Close the cylinder of a small pneumatic gripper. The cylinder is a 28 mm bore in the end of an aluminium body, 64 × 36 mm at that face, and works at 6 bar. Measure from the bore's centre.

The face has M3 threads at (±17.5, ±13.5), 7.5 mm deep, and takes a 1 mm gasket that is squeezed to 0.85 mm. Two round position switches, 4 mm in diameter and 27 mm long, go into the body at (±18, 5). A technician must be able to slide them in and adjust them with the cylinder closed. They sense a ring magnet in the piston, which comes within 4 mm of your part.

When the gripper opens, the piston ends its stroke against your part with up to 340 N. Coolant and chips are all around. The gripper goes on 450 robots a year.

At 6 bar the bore pushes with 616 mm² × 0.6 MPa = 370 N, or 92 N per M3 screw. A 5 mm plate bends little under that: 1.24 × 0.6 × (14/5)² gives about 6 MPa. It also makes a firm stop for the piston. An M3 × 12 screw then has about 6 mm left for the thread.

Steel so close to the magnet would draw its field away from the switches, so the lid is aluminium. It is milled from 6061 flat bar and anodised.

The outline is 44 × 36 mm with 2 mm corners: as wide as the body, and just long enough to take in the switch holes. These are 4.5 mm, so a 4 mm switch slides through freely and can be set from outside. About 2.4 mm of land remains between each of them and the bore, where the gasket seals.

The part in OpenSCAD (millimetres):

```openscad
// Gripper lid.

$fn = 96;

eps = 0.01;

CLEARANCE_3 = 3.4;
CLEARANCE_4 = 4.5;

GRIPPER_BODY = [64, 36, 66];
LID = [44, 5];
LID_SCREWS = [for (i = [-1, 1], j = [-1, 1]) [i * 17.5, j * 13.5]];
SWITCH_SPOTS = [[-18, 5], [18, 5]];

module lid_sketch() {
    difference() {
        offset(r = 2)
            square([LID[0] - 2 * 2, GRIPPER_BODY[1] - 2 * 2], center = true);
        for (p = LID_SCREWS)
            translate(p) circle(d = CLEARANCE_3);
        for (p = SWITCH_SPOTS)
            translate(p) circle(d = CLEARANCE_4);
    }
}

module gripper_lid() {
    linear_extrude(LID[1]) lid_sketch();
}

gripper_lid();
```
